We need the body-side half of the outer shell for a tilting ducted fan, 120 a year. The datum is where the fan axis crosses the pivot axis; heights run along the fan axis toward the inlet.

The matching outer half meets it on the plane through the fan axis, square to the pivot. Its radius is 147 mm at the inlet end (height 112), 150 at 68, 144 at −25 and 135 at the exit (−86). The inner liner's outside radius at the exit is 133.6. On the pivot axis sits a bolted flange pair, 62 mm across, from 155 to 167 mm out from the fan axis. Its screw heads face the body and must stay reachable. A 6 mm sensor cable leaves at height 58 in a rubber sleeve made for a 9 mm hole. A fixed seal cap stands 205 mm from the fan axis. Expect 1 kPa of air pressure, sun and rain.

The shell only has to hold its shape under 1 kPa, so I vacuum-form it from ABS with a 1.2 mm wall. White paint keeps the sun off, which would turn bare ABS brittle. One half-round plug serves all 120.

The flanges reach 167 mm from the fan axis, 21 beyond the barrel at that height, so the plug carries a blister. Its cross-sections are ellipses centred 110 mm out and at most 70 mm to each side. They narrow outward, so the sheet lifts off along the pivot. Toward both ends the blister sinks back into the barrel.

It is cut off flat at 167 mm, level with the flange face and 38 mm short of the seal cap. A 64 mm hole leaves 1 mm around the flange and keeps its screws open to a key. A 9 mm hole at height 58 takes the cable's sleeve. At the exit the inside comes down to the liner with just a glue line between. The seam edge stands back 0.1 mm, so trimming scatter doesn't hold the halves apart.

Rain gets in through the 1 mm ring around the flange, and with the glued exit facing down it would stand 54 mm deep in the hollow wall. Two 4 mm holes at height −78, 45° to either side of the pivot and clear of the blister, let it out down to the last 6 mm. The glue must stay below them.

The part in CadQuery (millimetres):

```python
"""Inboard cowl."""

import math
import cadquery as cq

TRIM = 0.1  # a formed skin's edge stands back so much from its bonded seam
LIP = 119
RIM = 112
EXIT = -86
DUCT_WALL = 1.2
COWL = [(136, 124), (142.5, LIP), (147, RIM), (149.5, 96), (150, 68), (147.5, 14), (144, -25)]  # radius, height; a joggle parts it from the skirt
COWL_SKIRT = [(143, -26.5), (139.5, -55), (135, EXIT), (133.5, -96)]
BLISTER_X, BLISTER_MIDDLE = 167, 110
BLISTER = [(EXIT, 54, 128), (-72, 64, 152), (-48, 70, 165), (-10, 68, 171), (25, 58, 170), (60, 38, 158), (86, 24, 144)]  # z, half width, reach
SENSE_Z = 58
SLEEVE = (9, 7, 12)  # the sensor cable's rubber sleeve: hole, bore, length
FLANGE_D = 62
DRAIN_D, DRAIN_Z, DRAIN_TURNS = 4, -78, (45, -45)  # diameter, height, degrees from the pivot; the exit's glue stays below
FAR = 2000


def rod(z, d):
    return cq.Workplane("YZ", origin=(0, 0, z)).circle(d / 2).extrude(-FAR)


def beside_run(run, by):
    """The same run of (radius, height), top first, lying so much farther out."""
    along = [0.0]
    for a, b in zip(run, run[1:]):
        along.append(along[-1] + math.dist(a, b))
    curve = cq.Edge.makeSpline([cq.Vector(r, z, 0) for r, z in run], parameters=along)
    tangents = [curve.tangentAt(u, mode="parameter") for u in along]
    return [(r - t.y * by, z + t.x * by) for (r, z), t in zip(run, tangents)]


def cowl_barrel(wall):
    """The solid between the axis and the runs, drawn on past both ends for the forming plug."""
    cowl_run, skirt_run = beside_run(COWL, -wall), beside_run(COWL_SKIRT, -wall)
    (r0, top), (r1, foot) = cowl_run[0], skirt_run[-1]
    return (
        cq.Workplane("XZ")
        .moveTo(0, top + 40)
        .lineTo(r0, top + 40)
        .lineTo(r0, top)
        .spline(cowl_run[1:], includeCurrent=True)
        .lineTo(*skirt_run[0])
        .spline(skirt_run[1:], includeCurrent=True)
        .lineTo(r1, foot - 40)
        .lineTo(0, foot - 40)
        .close()
        .revolve(360, (0, 0, 0), (0, 1, 0))
    )


def cowl_body(wall):
    """The barrel with the blister that hides the pivot's flanges."""
    sections = [
        cq.Wire.makeEllipse(
            reach - BLISTER_MIDDLE - wall,
            half - wall,
            cq.Vector(-BLISTER_MIDDLE, 0, z * (1 + wall / EXIT / 2)),
            cq.Vector(0, 0, 1),
            cq.Vector(1, 0, 0),
        )
        for z, half, reach in BLISTER
    ]
    room = (
        cq.Workplane()
        .box(BLISTER_X - wall, 2 * FAR, 2 * FAR, centered=(False, True, True))
        .translate((wall - BLISTER_X, 0, 0))
    )
    blister = cq.Workplane(obj=cq.Solid.makeLoft(sections)).intersect(room)
    return cowl_barrel(wall).union(blister)


COWL_HOLES = [(0, FLANGE_D + 2), (SENSE_Z, SLEEVE[0])]

half_duct = (
    cq.Workplane()
    .box(FAR, 2 * FAR, RIM - EXIT, centered=(False, True, False))
    .translate((-TRIM - FAR, 0, EXIT))
)

cowl = cowl_body(0).intersect(half_duct).cut(cowl_body(DUCT_WALL))
for z, d in COWL_HOLES:
    cowl = cowl.cut(rod(z, d))
for turn in DRAIN_TURNS:
    cowl = cowl.cut(rod(DRAIN_Z, DRAIN_D).rotate((0, 0, 0), (0, 0, 1), turn))

result = cowl
```
